A robot's curved door rolls round a vertical axis, guided at its foot and its head. This track guides two of its rollers. Datum: that axis; angles from the track's middle.

- Rollers: nylon, 20 mm across, 6 wide, flat-faced, middle at radius 187. They stand upright, 66 degrees apart, and travel 85 degrees.
- The lower track lies on a plate, the upper hangs under one. Both plates have M3 threads at radius 176, at ±26 and ±76 degrees.
- The door's inner face is at radius 195. Bearers under the cargo bay reach out to 168.
- Door stops stand 5 degrees or more past the last roller position. The rollers enter from the end.
- A 40 N push on the door may come on one roller.
- No grease, 5 to 35 °C.
- 4,000 a year, two per robot.

The rollers cover 85 + 66 = 151 degrees. The groove spans 161, which leaves 5 at each end, and both ends are open so that the rollers can enter.

A flat roller in a curved groove touches at its edges, so a 6 mm slot would jam. The groove is 6.5 mm wide at its floor, from radius 183.85 to 190.35, and 6.7 mm at its mouth for draft, which leaves at least 0.15 mm of play inward and 0.25 outward. It is 5 mm deep over a 3 mm floor.

Acetal lets nylon run dry, and a moulded arc needs no bending. The walls are about 2.5 mm thick. With 40 N at the top of one, spread over 20 mm, the stress is 40 × 5 / 21 = 10 MPa.

Four tabs on the inner side carry the screws, clear of door and bearers. The outer holes lie 342 mm apart, where shrinkage would scatter them, so all are drilled after moulding. The track is symmetrical, and the same piece serves above and below.

The model, in CadQuery:

```python
"""Door track."""

import math
import cadquery as cq

DOOR_TRAVEL = 85
ROLLER_R = 187
ROLLER_HALF = 33
RAIL_T, RAIL_H, RAIL_WALL, GROOVE_IN, GROOVE_OUT = 3, 8, 2.6, 3.15, 3.35  # with the walls' draft, a flat roller in the curved groove has 0.15 of play inward and 0.25 outward
RAIL_HALF = DOOR_TRAVEL / 2 + ROLLER_HALF + 5
RAIL_SCREW_R, RAIL_SCREWS = 176, (-76, -26, 26, 76)
CLEAR = {3: 3.4, 4: 4.5, 5: 5.5, 6: 6.6, 8: 8.4, 12: 13}  # ISO 273 medium; fine from M8


def polar(radius, degrees):
    return radius * math.cos(math.radians(degrees)), radius * math.sin(math.radians(degrees))


def holes(points, d, depth, plane="XY"):
    """Round holes from a plane along its normal."""
    return cq.Workplane(plane).pushPoints(points).circle(d / 2).extrude(depth)


def sector(profile, start, end):
    return (
        cq.Workplane("XZ")
        .polyline(profile)
        .close()
        .revolve(end - start, (0, 0, 0), (0, 1, 0))
        .rotate((0, 0, 0), (0, 0, 1), start)
    )


TRACK_HOLES = [polar(RAIL_SCREW_R, angle) for angle in RAIL_SCREWS]


def door_track_moulding():
    near, far = ROLLER_R - GROOVE_IN, ROLLER_R + GROOVE_OUT
    track = sector([(near - RAIL_WALL, 0), (far + RAIL_WALL, 0), (far + 2.45, RAIL_H), (far + 0.1, RAIL_H), (far, RAIL_T),
                    (near, RAIL_T), (near - 0.1, RAIL_H), (near - 2.45, RAIL_H)], -RAIL_HALF, RAIL_HALF)
    pad = (
        cq.Workplane("XY")
        .center(RAIL_SCREW_R + 1, 0)
        .rect(12, 14)
        .extrude(RAIL_T)
        .edges("|Z")
        .fillet(1.5)
    )
    for angle in RAIL_SCREWS:
        track = track.union(pad.rotate((0, 0, 0), (0, 0, 1), angle))
    return track


result = door_track_moulding().cut(holes(TRACK_HOLES, CLEAR[3], RAIL_T))
```
